Six drawers of a dresser need this pale front, so 30,000 are made a year. It is the face that people see, and it takes the handle.

Datum: middle of the lower edge, on the rear face.

- Drawer sides, 12 mm thick, butt against the rear face, centred at x = ±198.5. They have 6 mm dowel holes at heights 54, 102 and 150.
- The drawer's bottom, 4 mm thick, has its underside at height 24 and should be held along its front edge. It runs 5.5 mm past the rear face.
- The handle's two M4 screws are 96 mm apart, at height 125, and come from inside.
- The nearest neighbouring faces are 217.5 mm away on one side and 219.5 on the other, at height 258 above and −3 below. Even, narrow gaps are wanted.
- Opening takes up to 50 N. A child's 27.2 kg may rest on the top edge of the open drawer.

At 430 × 250 mm the front leaves gaps of 2.5 to 4.5 mm at its ends and 8 mm to the front above. It is 15 mm MDF, routed from sheet and coated pale. The corners have a 2 mm radius, and the show face's edges are eased by 1 mm to hold the coat.

Six dowel holes, 6 × 11 mm, stop 4 mm short of the show face. The child's 267 N puts about 45 N of shear on each dowel, and the opening pull is far smaller still.

The bottom's groove is 4.4 mm wide and 6 mm deep, from height 24. It is 403 mm long, so it ends behind the drawer sides and never shows. Two 4.5 mm through holes at x = ±48 take the handle's screws with a little play.

CAD program (CadQuery, mm):

```python
"""Narrow front, drawn lying on its show face: height runs along y, and the rear face is at z = 0."""

import cadquery as cq

BOARD, EASE, CORNER_R = 15, 1, 2
WALL = 12
FLOOR = 4
PLAY, ROUTED_R = 0.4, 4.5  # play of housings, for boards 0.2 off their size; radius of routed inside corners
HANDS = (1, -1)  # left and right: the way along x that an inner face looks
BOX_DOWEL_FACE = (6, 11)
CLEARANCE = 4.5
WIDTH = 1543
OVERHANG = 2
INSIDE_X = WIDTH / 2 - OVERHANG - BOARD
NARROW = 430
WIDE = 635
FRONT_H = 250
COLUMN_GAP = 4.5
COLUMN_X = (WIDE + NARROW) / 2 + COLUMN_GAP
PARTITION_X = 2 * COLUMN_X - INSIDE_X - BOARD / 2  # centres the outer openings on their fronts
OPENING = {NARROW: INSIDE_X - PARTITION_X - BOARD / 2, WIDE: 2 * PARTITION_X - BOARD}
SLIDE_SPACE = 13
BOX_Z = 12
BOX_DOWELS = (42, 90, 138)
BOX_W = {front: opening - 2 * SLIDE_SPACE for front, opening in OPENING.items()}
GROOVE_W = FLOOR + PLAY
GROOVE = 6
LIP = 12
FRONT_DOWELS = {front: [(s * (box - WALL) / 2, BOX_Z + z) for s in HANDS for z in BOX_DOWELS] for front, box in BOX_W.items()}
STIFFENER_W = 50
SEAT_W, SEAT_H = STIFFENER_W + 10, LIP + FLOOR / 2  # housing for a stiffener, which only the wide drawers have
CENTRES = {NARROW: 96, WIDE: 224}


def rounded(w, h, y, depth, radius):
    return cq.Workplane("XY", origin=(0, y, 0)).rect(w, h).extrude(-depth).edges("|Z").fillet(radius)


def bore(body, size, places):
    return body.faces(">Z").workplane(origin=(0, 0, 0)).pushPoints(places).hole(size[0], size[1])


width = NARROW

front = rounded(width, FRONT_H, FRONT_H / 2, BOARD, CORNER_R).faces("<Z").edges().fillet(EASE)
# The bottom's groove, which ends behind the sides; a stiffener's seat, in the wide front only; dowel holes
front = front.cut(rounded(BOX_W[width] - GROOVE, GROOVE_W, BOX_Z + LIP + GROOVE_W / 2, GROOVE, CORNER_R))
if width == WIDE:
    front = front.cut(rounded(SEAT_W, SEAT_H, BOX_Z + SEAT_H / 2, GROOVE, ROUTED_R))
front = bore(front, BOX_DOWEL_FACE, FRONT_DOWELS[width])
front = bore(front, (CLEARANCE, BOARD), [(s * CENTRES[width] / 2, FRONT_H / 2) for s in HANDS])

result = front
```
